Each stretch carriage of a balloon forming machine tows a small cable chain that lies beside it. This part links the two. 120 a year.

The carriage's top is flat and 44 wide, with two M3 threads at y = 8 and y = 17 from its centreline, 8 mm in from its outer end. Nothing may stick out past that end.

The chain's end bracket is 15 long and 12 wide, centred at y = 36 on the same line across. An M3 bolt goes down through it. The bracket's top, or a spacer on it, is level with the carriage's top.

Chain and lines weigh under 150 g. Allow for a snagged line pulling 20 N along the travel.

Both faces are level, so a flat bar does the job with no bend or step. It is laser cut from 6 mm 6061-T6 plate, and its small holes are drilled.

It is 16 wide, which makes its edge flush with the carriage's outer end, and 40 long, from y = 3 to 43. That covers the chain's bracket with 1 over.

Three 3.4 holes take the M3 screws. Two on the carriage stop the arm from swinging. A snag of 20 N acts 23.5 from the middle of the pair: 20 × 23.5 / 9 = 52 N across each screw from the turning, which is little for an M3.

The outline has no hand, so the same arm fits both carriages.

The model, in OpenSCAD:

```openscad
// Chain arm.

$fn = 96;

ARM_W = 16;
ARM_T = 6;
ARM_HOLES = [8, 17];
CHAIN_Y = 36;
CHAIN_W = 12;
CLEAR = 3.4;
eps = 0.01;

module holes(points, d, depth) {
    for (p = points)
        translate([p[0], p[1], p[2] - eps])
            cylinder(d = d, h = depth + 2 * eps);
}

module rounded(w, h, r) {
    offset(r = r)
        square([w - 2 * r, h - 2 * r], center = true);
}

module arm() {
    difference() {
        translate([0, CHAIN_Y + CHAIN_W / 2 - 19, 0])
            linear_extrude(height = ARM_T)
                rounded(ARM_W, 40, 2);
        holes([for (y = concat(ARM_HOLES, [CHAIN_Y])) [0, y, 0]], CLEAR, ARM_T);
    }
}

arm();
```
